A welding robot's elbow housing is open on its left side, and this part closes it against spatter and dust. Heights are from the joint face; positions from the elbow axis, x forward, z up.

- The housing's rim follows an 80 mm radius round the axis below, and runs up to z 208 between x −88 and 104; draft and a rounded edge bring it in by 2 mm at the joint face.
- M4 threads in the rim: (88, 193), (−73, 193), (−76, 105), (91, 110), (79, 26), (35, −61) and (−45, −54).
- An 80 mm square motor with 14 mm notches down its corners, centred on the axis, stands out 70 mm.
- A plug bracket near x −29, z 124 to 190, stands out 7 mm.
- A spool bracket passes 107 mm above the joint face.
- The feeder shelf's lip hangs 62 mm above the joint face, over the upper rear part of the opening, down to z 162.
- It comes off for belt and plug work, and may get knocked.
- 400 are needed yearly.

Only the motor needs height, so the cover is a shallow lid, 21 mm high, with one bulge of 78 mm over the motor. That leaves 4 mm beyond the motor's end, 10 mm over the plug bracket and 29 mm to the spool bracket. The shelf's lip stops a straight pull after 41 mm, so the cover comes off with its lower end first, swung out past the motor.

The bulge is too deep to fold from sheet without seams, and a metal mould doesn't pay at 400 a year. I sand-cast it in A356 with 4 mm walls, which also take a knock. The sides of the lid have 3° of draft and the bulge 8°, so the pattern draws cleanly.

Seven bosses run into the nearest wall, with the screw heads sunk to 8 mm above the joint. The rim is cast 2 mm proud and faced in one cut, so that it lies flat on its sealant. The outline stays about 3 mm inside the housing's edge along the top, where a small casting mismatch doesn't show.

The model, in CadQuery:

```python
"""Elbow cover. The y axis is the elbow's axis; the joint face lies at y = 55, and the cover rises from it toward +y."""

import math
import cadquery as cq

CLEARANCE = 4.5  # M4 screws


def polar(r, angle, centre=(0, 0)):
    return centre[0] + r * math.cos(math.radians(angle)), centre[1] + r * math.sin(math.radians(angle))


def tangent(point, centre, r, way):
    """The angle at which a line from the point touches the circle, to run on (1) or come off (-1) anticlockwise."""
    du, dv = point[0] - centre[0], point[1] - centre[1]
    return math.degrees(math.atan2(dv, du) + way * math.acos(r / math.hypot(du, dv)))


def sweep_round(centre, r, first, last):
    """Corners that give an anticlockwise arc between two angles."""
    quarter = (last - first) % 360 / 4
    return [(*polar(r / math.cos(math.radians(quarter)), first + k * quarter, centre), r) for k in (1, 3)]


def bends_of(corners):
    """Each corner (u, v, radius) with the directions that enter and leave it, and its angle."""
    points = [cq.Vector(u, v, 0) for u, v, _ in corners]
    for k, corner in enumerate(corners):
        into = (points[k] - points[k - 1]).normalized()
        out = (points[(k + 1) % len(points)] - points[k]).normalized()
        yield points[k], corner[2], into, out, math.atan2(into.cross(out).z, into.dot(out))


def inset(corners, by):
    """An anticlockwise convex outline, moved inward."""
    moved = []
    for point, r, into, out, angle in bends_of(corners):
        shift = by / (1 + math.cos(angle))
        moved.append((point.x - (into.y + out.y) * shift, point.y + (into.x + out.x) * shift, r - by))
    return moved


def outline(corners, level):
    """The wire of a polygon with rounded corners, at that y."""
    turns = []
    for point, r, into, out, angle in bends_of(corners):
        cut_back = r * math.tan(abs(angle) / 2)
        crest = point + (out - into).normalized() * (r / math.cos(angle / 2) - r)
        turns.append([(p.x, p.y) for p in (point - into * cut_back, crest, point + out * cut_back)])
    path = cq.Workplane("XZ", origin=(0, level, 0)).moveTo(*turns[0][0])
    for (start, crest, end), following in zip(turns, turns[1:] + turns[:1]):
        path = path.threePointArc(crest, end)
        if math.dist(end, following[0]) > 1e-5:
            path = path.lineTo(*following[0])
    return path.close().val()


def prism(level, corners, height, draft, edge):
    """An outline raised toward +y, with draft and a radius round its top."""
    top = inset(corners, height * math.tan(math.radians(draft)))
    solid = cq.Solid.makeLoft([outline(corners, level), outline(top, level + height)], True)
    return cq.Workplane(obj=solid).faces(">Y").edges().fillet(edge)


HOUSING_Y = 55
HOUSING_R = 80
COVER_R, COVER_CHIN, COVER_NAPE = HOUSING_R - 4, (91, 38, 40), (-83, 30, 60)
COVER_OUTLINE = [
    *sweep_round((0, 0), COVER_R, tangent(COVER_NAPE, (0, 0), COVER_R, 1), tangent(COVER_CHIN, (0, 0), COVER_R, -1)),
    COVER_CHIN, (98, 110, 100), (98, 203, 16), (-83, 203, 16), COVER_NAPE]
COVER_SCREWS = [(88, 193), (-73, 193), (-76, 105), (91, 110), (79, 26), polar(70, 300), polar(70, 230)]
COVER_TOP_Y, BULGE_Y, COVER_WALL, COVER_SEAT_Y = 76, 133, 4, 63
BULGE = [(-66, -63, 64), (64, -63, 62), (64, 66, 58), (-79, 66, 24)]
COVER_RIM, COVER_BOSS = HOUSING_Y - 2, 20


def elbow_cover_room():
    room = prism(COVER_RIM, inset(COVER_OUTLINE, COVER_WALL), COVER_TOP_Y - COVER_WALL - COVER_RIM, 3, 6)
    for x, z in COVER_SCREWS:  # each boss stands out from the wall beside its screw
        outward = math.degrees(math.atan2(z - min(max(z, 0), 110), x))
        boss = (
            cq.Workplane("XZ", origin=(0, COVER_TOP_Y, 0))
            .moveTo(*polar(COVER_BOSS / 2 - 7, outward, (x, z)))
            .circle(COVER_BOSS / 2)
            .extrude(COVER_TOP_Y - COVER_RIM + 1, taper=2)
        )
        room = room.cut(boss)
    above = cq.Workplane("XZ", origin=(0, COVER_TOP_Y - 2 * COVER_WALL, 0)).rect(400, 400).extrude(-100)
    bulge = prism(COVER_RIM, inset(BULGE, COVER_WALL), BULGE_Y - COVER_WALL - COVER_RIM, 8, 4).intersect(above)
    return room.union(bulge)


def elbow_cover_body():
    cover = prism(COVER_RIM, COVER_OUTLINE, COVER_TOP_Y - COVER_RIM, 3, 9)
    bulge = prism(COVER_RIM, BULGE, BULGE_Y - COVER_RIM, 8, 7)

    def in_the_corner(edge):
        """Whether the edge runs where the bulge meets the cover."""
        middle = cq.Vertex.makeVertex(*edge.positionAt(0.5).toTuple())
        return all(middle.distance(part.val()) < 1e-3 for part in (cover, bulge))

    return cover.union(bulge).edges().filter(in_the_corner).fillet(5)


casting = elbow_cover_body().cut(elbow_cover_room())

# joint face
joint_face = cq.Workplane("XZ", origin=(0, HOUSING_Y, 0)).center(7.5, 60).rect(187, 292).extrude(3)

# screw heads
seats = cq.Workplane("XZ", origin=(0, COVER_SEAT_Y, 0)).pushPoints(COVER_SCREWS)
screw_heads = seats.circle(8 / 2).extrude(-(COVER_TOP_Y - COVER_SEAT_Y + 1))

# screws
screws = (
    cq.Workplane("XZ", origin=(0, COVER_SEAT_Y, 0))
    .pushPoints(COVER_SCREWS)
    .circle(CLEARANCE / 2)
    .extrude(COVER_SEAT_Y - HOUSING_Y)
)

result = casting.cut(joint_face).cut(screw_heads).cut(screws)
```
